- Rim of a fixed guard round a weight that turns at 970 rpm outside a vibrating screen. Outdoors, rain and dust; 40 a year.
- Datum: the side wall's outer face and the shaft's axis; clock positions from outside, machine level. At work it tilts 20 degrees clockwise.
- Bearing housing's flange: 560 mm in diameter, 45 mm deep, with six radial M10 threads 18 mm from the wall, one at 12 o'clock.
- A grease nipple at 9 o'clock and a drain plug at 7 o'clock cross the rim 36 mm from the wall. Both must stay reachable.
- Weight: radius 260 mm, 107 to 193 mm from the wall, screws included.
- A 6 kg face closes the outer end at 202 mm, pulling with 6 x 51 = 0.3 kN at 5.2 g.
- The weight draws cooling air in there. It leaves through the rim, where no finger may reach in.
- Bolt heads on the wall limit the radius to 310 mm.

A guard that shakes at several g should be light, and the load at its outer end is only 0.3 kN. So the rim is 3.04 mm S235 sheet, laser-cut flat with all its holes, then rolled and welded. No press tool is needed for 40 a year.

The bore is 561 mm, which slips over the 560 mm flange and clears the weight by 20.5 mm. The length is 202 mm. Six 11 mm holes take the radial M10 screws, so a spanner is needed to remove it.

Two 30 mm ports, 36 mm from the wall, let the grease gun and the plug's key through.

Air leaves by 13 slots, 110 mm long and 8 mm wide, set alongside the weight. The width keeps fingers out, and the weight runs 23.5 mm beneath the outer surface. The slots lie between about 8 and 6 o'clock, so that even with the tilt rain can't fall straight in.

CAD program (CadQuery, mm):

```python
"""Guard drum."""

import math
import cadquery as cq


def tan(degrees):
    return math.tan(math.radians(degrees))


WALL_AT = 15  # from the middle between the shaft's bearings to the side wall's outer face, which is the drum's z = 0
SHOULDER_D = 284
FLANGE_D = 560
GREASE_AT = 180
DRAIN_AT = 240
GREASE_LEAN = 21
GREASE_MOUTH = -2  # where the housing's bores to nipple and plug start, from the middle between the bearings; they lean outward by GREASE_LEAN
GUARD_OUT = 205
GUARD_T = 3.04
GUARD_PLAY = 1
GUARD_SLOT, GUARD_SLOTS, GUARD_SLOT_PITCH, GUARD_SLOT_Z = (110, 8), 13, 5, 125  # the weight fans cooling air out through the rim
NEAR_SLOTS_AT = 230
GUARD_SCREWS, GUARD_SCREW_AT, GUARD_PORT_D = 6, 18, 30
GUARD_D, GUARD_L = FLANGE_D + GUARD_PLAY + 2 * GUARD_T, GUARD_OUT - GUARD_T
CLEAR = {6: 6.6, 8: 9, 10: 11, 12: 13.5, 16: 17.5, 20: 22}


def rim(z):
    """A workplane on the rim at +x, with its normal pointing outward."""
    return cq.Workplane("YZ", origin=(GUARD_D / 2, 0, z))


def cut_round(body, tool, angles):
    for angle in angles:
        body = body.cut(tool.rotate((0, 0, 0), (0, 0, 1), angle))
    return body


screw_angles = [(n + 0.5) * 360 / GUARD_SCREWS for n in range(GUARD_SCREWS)]
slot_angles = [NEAR_SLOTS_AT + (n - (GUARD_SLOTS - 1) / 2) * GUARD_SLOT_PITCH for n in range(GUARD_SLOTS)]

# Where the grease gun and the plug's key pass the guard.
port_z = GREASE_MOUTH + (FLANGE_D - SHOULDER_D) / 2 * tan(GREASE_LEAN) - WALL_AT

screw = rim(GUARD_SCREW_AT).circle(CLEAR[10] / 2).extrude(-2 * GUARD_T)
port = rim(port_z).circle(GUARD_PORT_D / 2).extrude(-2 * GUARD_T)
slot = rim(GUARD_SLOT_Z).slot2D(*GUARD_SLOT, angle=90).extrude(2 * GUARD_T, both=True)

part = cq.Workplane("XY").circle(GUARD_D / 2).circle(GUARD_D / 2 - GUARD_T).extrude(GUARD_L)
part = cut_round(part, screw, screw_angles)
part = cut_round(part, port, (GREASE_AT, DRAIN_AT))
part = cut_round(part, slot, slot_angles)

result = part
```
